A flight controller of 35 x 50 mm, weighing up to 100 g, needs a flat place above the power board of a spraying aircraft. It is taped down.

Requirements, from the middle of the board:
- Four hexagon posts, 5 mm across flats and 20 mm high, stand on the board at ±22.5, ±22.5 mm and are tapped M3. The screws' heads are 5.5 mm across.
- Live copper and solder joints lie below, at up to 50.4 V.
- The plate must lift out through a round opening of 136 mm above it.
- 300 a year.

Live solder joints at 50 V lie 20 mm below, so the plate should insulate. Phenolic laminate does, and it is routed from 2 mm sheet without a special tool.

The plate is 60 mm square with 6 mm corners. Its diagonal is under 85 mm, which passes the 136 mm opening easily. The four 3.4 mm holes sit at ±22.5, ±22.5 mm and keep 5.8 mm of laminate to the edge.

Between the screw heads a flat strip 45 - 5.5 = 39.5 mm wide runs the whole length. The 35 mm controller lies there on its tape without touching a head. At 100 g the load decides nothing.

The model, in build123d:

```python
"""Controller plate. The origin is the middle of its underside, which lies on the posts, 20 mm above the board."""

from build123d import *

SHEET = 2  # the plate's thickness
M3_CLEAR = 3.4
BOARD_HOLES = 45
DECK_W = 60
CORNERS = [(1, 1), (1, -1), (-1, 1), (-1, -1)]  # right front, right rear, left front, left rear
BOARD_POSTS = [(x * BOARD_HOLES / 2, y * BOARD_HOLES / 2) for x, y in CORNERS]

# the buyer tapes the flight controller to it
with BuildPart() as plate:
    with BuildSketch():
        RectangleRounded(DECK_W, DECK_W, 6)
        with Locations(*BOARD_POSTS):
            Circle(M3_CLEAR / 2, mode=Mode.SUBTRACT)
    extrude(amount=SHEET)

result = plate.part
```
